- 100,000 a year of a pretend antenna for a toy rover, pointed by hand.
- Datum: its pivot, with the dish upright. It tips forward by 0 to 48 degrees.
- It snaps from above between two springy cheeks, 3.8 mm apart. Each has a stub pin of 2.4 mm; the pins' tips are 2.1 mm apart. Collars of 3.6 mm round the pins are 3.2 mm apart and should pinch the dish lightly.
- Upright, it rests on the cheeks' tops, 3.0 mm above the pivot. Fully tipped, it rests on a block 8.8 mm in front of the pivot and 4.7 mm below it.
- Behind it, 23.4 mm away, a turret turns. Its bar sweeps a radius of 14.7 mm, with its underside 11 mm above the pivot. They must never touch.
- A finger pushes the rim with less than 1 N against 4 mN m.

The finger's lever sets the least size: 4 mN m at under 1 N needs more than 4 mm, and a rim radius of 11.9 mm brings it down to 0.34 N. The turret limits the other end. Upright, the rim's top is 5.4 mm above the pivot, well under the bar; tipped, the rear edge climbs past bar level only after it has moved out of reach.

A closed eye on the back takes the pins. It is 3.4 mm wide, so the collars press on it by 0.1 mm a side. Its lower end narrows to 2 mm, which enters between the pin tips, and the slopes then spread the cheeks. Being closed, it cannot spring open when pulled.

The back is flat at 3.0 mm for the upright stop, then curves forward to the rim; the front block meets this curve.

I mould it in ABS with a 1.5 mm floor. One side pin in the mould cores the eye. A small feed horn on three struts completes the look.

The model, in OpenSCAD:

```openscad
// Dish.

$fn = 96;
eps = 0.01;

THIN_WALL = 1.2;  // the bowl's floor at its thinnest, round the raised disc
DRAFT = 1;
RIB_DRAFT = 0.5;
EDGE_R = 0.5;
PLAY = 0.2;  // the struts end so far below the feed horn's top
FIT = 0.15;  // of the stub pins in the eye, on the diameter
DISH_D = 23.8;
DISH_RIM_W = 1.8;
DISH_RIM_Z = 5.4;
DISH_EDGE_Z = 4.4;
DISH_BACK_Z = 3.0;
DISH_DISC_D = 12.7;
DISH_DISC_H = 0.3;
FEED_D = 2.8;
FEED_H = 1.0;
FEED_HOLE_D = 1.0;
STRUT_R = 5.4;
STRUT_W = 1.3;
EYE_R = 2.9;  // closed eye on the dish's back
EYE_W = 3.4;
EYE_RAMP = [0.7, 1.1];  // width and height of each ramp
STUB_D = 2.4;

rim_r = DISH_D / 2;
bowl_r = rim_r - DISH_RIM_W;
disc_r = DISH_DISC_D / 2;
floor_z = DISH_BACK_Z + THIN_WALL;
disc_z = floor_z + DISH_DISC_H;

// A whole outline from its right half.
function symmetric(half) =
    concat(half, [for (i = [len(half) - 1 : -1 : 0]) [-half[i].x, half[i].y]]);

// Points along an arc, without its last one.
function arc(centre, r, from, to, steps = 24) =
    [for (i = [0 : steps - 1])
        let (a = from + (to - from) * i / steps)
        centre + r * [cos(a), sin(a)]];

// Radius of an arc that starts level and ends dx further out and dz higher.
function level_arc_r(dx, dz) = (dx * dx + dz * dz) / (2 * dz);

// A round boss or cored hole that narrows from its foot to its tip; the foot runs on by eps.
module post(tip_d, foot_z, tip_z, angle = RIB_DRAFT) {
    height = abs(tip_z - foot_z) + eps;
    translate([0, 0, tip_z])
        mirror([0, 0, tip_z > foot_z ? 1 : 0])
            cylinder(h = height, r1 = tip_d / 2, r2 = tip_d / 2 + height * tan(angle));
}

// The closed eye on the dish's back. Its ramps spread the support's cheeks until their stub pins drop in
module dish_eye() {
    half_w = EYE_W / 2;
    ramp_z = EYE_RAMP[1] - EYE_R;
    top_z = DISH_BACK_Z + eps;
    intersection() {
        rotate([90, 0, 90])
            linear_extrude(2 * EYE_W, center = true)
                difference() {
                    union() {
                        circle(EYE_R);
                        polygon(symmetric([[EYE_R + top_z * tan(DRAFT), top_z], [EYE_R, 0]]));
                    }
                    circle(d = STUB_D + FIT);
                }
        rotate([90, 0, 0])
            linear_extrude(4 * EYE_R, center = true)
                polygon(symmetric([
                    [half_w + top_z * tan(RIB_DRAFT), top_z],
                    [half_w + ramp_z * tan(RIB_DRAFT), ramp_z],
                    [half_w - EYE_RAMP[0], -EYE_R]
                ]));
    }
}

module bowl() {
    // curved back
    back_arc_r = level_arc_r(rim_r - disc_r, DISH_EDGE_Z - DISH_BACK_Z);
    back_c = [disc_r, DISH_BACK_Z + back_arc_r];
    back_a = atan2(DISH_EDGE_Z - back_c.y, rim_r - back_c.x);

    // curved inside
    bowl_x = disc_r + 0.2;
    bowl_arc_r = level_arc_r(bowl_r - bowl_x, DISH_RIM_Z - floor_z);
    bowl_c = [bowl_x, floor_z + bowl_arc_r];

    // rounded edges of the rim
    round_z = DISH_RIM_Z - EDGE_R;
    lean = atan(0.05 / (DISH_RIM_Z - DISH_EDGE_Z));
    outer_c = [rim_r - (EDGE_R + (round_z - DISH_EDGE_Z) * sin(lean)) / cos(lean), round_z];
    inner_c = [bowl_x + sqrt(pow(bowl_arc_r + EDGE_R, 2) - pow(bowl_c.y - round_z, 2)), round_z];
    inner_a = atan2(inner_c.y - bowl_c.y, inner_c.x - bowl_c.x);

    rotate_extrude()
        polygon(concat(
            [[disc_r, disc_z], [0, disc_z], [0, DISH_BACK_Z]],
            arc(back_c, back_arc_r, -90, back_a),
            [[rim_r, DISH_EDGE_Z]],
            arc(outer_c, EDGE_R, lean, 90),
            [[outer_c.x, DISH_RIM_Z]],
            arc(inner_c, EDGE_R, 90, inner_a + 180),
            arc(bowl_c, bowl_arc_r, inner_a, -90),
            [[bowl_x, floor_z]]
        ));
}

module strut() {
    rotate([90, 0, 0])
        linear_extrude(STRUT_W, center = true)
            polygon([
                [0, disc_z - eps],
                [STRUT_R, disc_z - eps],
                [STRUT_R, disc_z + 0.4],
                [FEED_D / 2, disc_z + FEED_H - PLAY],
                [0, disc_z + FEED_H - PLAY]
            ]);
}

module dish() {
    difference() {
        union() {
            bowl();
            // feed horn on three struts
            for (a = [-90, 30, 150])
                rotate([0, 0, a]) strut();
            post(FEED_D, disc_z, disc_z + FEED_H, angle = 3);
        }
        post(FEED_HOLE_D, disc_z + FEED_H, disc_z, angle = 3);
    }
    dish_eye();
}

dish();
```
